- Lower deck of a module that turns sunlight into microwaves: carries electronics, spreads about 14 W of heat, holds an antenna below.
- Datum: centre, mm; screws 4-40.
- Corner blocks, outer faces at x ±143, y ±152.4: tapped at x ±124 and ±138, y ±142.9; loose post screws at (±131, ±142.9), position scatter 0.4.
- Tapped standoffs: x 52 and 110 with y -55, -5, 45; also (107, 102), (42, -85).
- Electronic units, nuts on top: (19.8, -89.9), (12.2, -118.1); x -52 and -28 with y 37, 73; x -117 and -83 with y -6, 46.
- Antenna brackets, screwed up after the electronics are in: pairs at radius 146, ±6 tangentially, 25° either side of each axis.
- A flat disc lies against the underside. Feed: 12 mm pilot at centre, screws at (±9.13, ±9.13).
- 50 N down at the centre; 95 °C.
- Under 450 g; one a year.

The plate has to conduct heat, stay flat and weigh little. I use 6061-T6 sheet, 1.59 mm thick: 286 x 304.8 x 1.59 mm weighs about 374 g before drilling, while 2 mm would pass the limit at 471 g. It is routed and drilled on a vacuum table.

The 26 screws for blocks, standoffs and units enter from below. Their holes are countersunk to 5.5 mm, so the heads stay flush and do not reach into the antenna. The 82° sink is 1.27 mm deep and leaves 0.32 mm of straight hole.

The sixteen bracket holes are threaded in the plate, because nuts would have to be held among finished electronics. They get only 2.5 turns each, which is the price of thin sheet.

The four post holes are 3.8 mm for a 2.85 mm screw, to take up the scatter. The centre hole is 12.2 mm, a close fit on the feed's pilot.

The part in CadQuery (millimetres):

```python
"""Baseplate. Tapped for the antenna's brackets, whose screw tips stand out on the deck; the feed is clamped through its middle."""

import cadquery as cq

CORNERS = [(1, -1), (1, 1), (-1, 1), (-1, -1)]
SCREW_D = 2.845
CLEARANCE = 3.3
SINK_D, SINK_ANGLE = 5.5, 82
FLOAT_HOLE = 3.8
PLATE_W, PLATE_L, PLATE_T = 286, 304.8, 1.59
BLOCK_W = 24
BLOCK_L = 19
BLOCK_SCREW = 7
BRACKET_CIRCLE, BRACKET_SPREAD, BRACKET_SKEW = 292, 6, 25
BRACKET_ANGLES = [quarter + skew for quarter in (0, 90, 180, 270) for skew in (-BRACKET_SKEW, BRACKET_SKEW)]
PILOT_HOLE = 12.2
N_HOLES = 18.26
BOARD_HOLES = [(x, y) for x in (-29, 29) for y in (-50, 0, 50)]
BOARD_AT = cq.Location((81, -5, 0))
OSCILLATOR_AT = cq.Location((16, -104, 0), (0, 0, 1), 75)
OSCILLATOR_HOLES = [(-14.6, 0), (14.6, 0)]
DRIVER_AT = cq.Location((-40, 55, 0))
DRIVER_HOLES = [(x, y) for x in (-12, 12) for y in (-18, 18)]
AMPLIFIER_AT = cq.Location((-100, 20, 0), (0, 0, 1), 180)
AMPLIFIER_HOLES = [(x, y) for x in (-17, 17) for y in (-26, 26)]
UNITS = [(OSCILLATOR_AT, OSCILLATOR_HOLES), (DRIVER_AT, DRIVER_HOLES), (AMPLIFIER_AT, AMPLIFIER_HOLES)]
CLAMPS = {"Test": (107, 102), "Array": (42, -85)}  # the screw's place


def in_plan(place, points):
    return [(place * cq.Location((x, y, 0))).toTuple()[0][:2] for x, y in points]


LONG_SCREWS = [(sx * (PLATE_W - BLOCK_W) / 2, sy * (PLATE_L - BLOCK_L) / 2) for sx, sy in CORNERS]
BLOCK_SCREWS = [(x + dx, y) for x, y in LONG_SCREWS for dx in (-BLOCK_SCREW, BLOCK_SCREW)]
BRACKET_HOLES = [(BRACKET_CIRCLE / 2, y) for y in (-BRACKET_SPREAD, BRACKET_SPREAD)]
BRACKET_SCREWS = [
    point
    for angle in BRACKET_ANGLES
    for point in in_plan(cq.Location((0, 0, 0), (0, 0, 1), angle), BRACKET_HOLES)
]
STANDOFFS = in_plan(BOARD_AT, BOARD_HOLES)
CLAMP_STANDOFFS = list(CLAMPS.values())
UNIT_SCREWS = [point for place, holes in UNITS for point in in_plan(place, holes)]
ELECTRONICS_SCREWS = STANDOFFS + CLAMP_STANDOFFS + UNIT_SCREWS
SCREWS_FROM_BELOW = BLOCK_SCREWS + ELECTRONICS_SCREWS
FEED_SCREWS = [(sx * N_HOLES / 2, sy * N_HOLES / 2) for sx, sy in CORNERS]

plate = (
    cq.Workplane("XY")
    .box(PLATE_W, PLATE_L, PLATE_T, centered=(True, True, False))
    .faces(">Z")
    .workplane(origin=(0, 0, 0))
    .pushPoints(BRACKET_SCREWS)
    .hole(SCREW_D)
    .faces("<Z")
    .workplane(origin=(0, 0, 0))
    .pushPoints([(x, -y) for x, y in SCREWS_FROM_BELOW])  # seen from below, y is reversed
    .cskHole(CLEARANCE, SINK_D, SINK_ANGLE)
    .faces(">Z")
    .workplane(origin=(0, 0, 0))
    .pushPoints(LONG_SCREWS)
    .hole(FLOAT_HOLE)
    .pushPoints([(0, 0)])
    .hole(PILOT_HOLE)
    .pushPoints(FEED_SCREWS)
    .hole(CLEARANCE)
)

result = plate
```
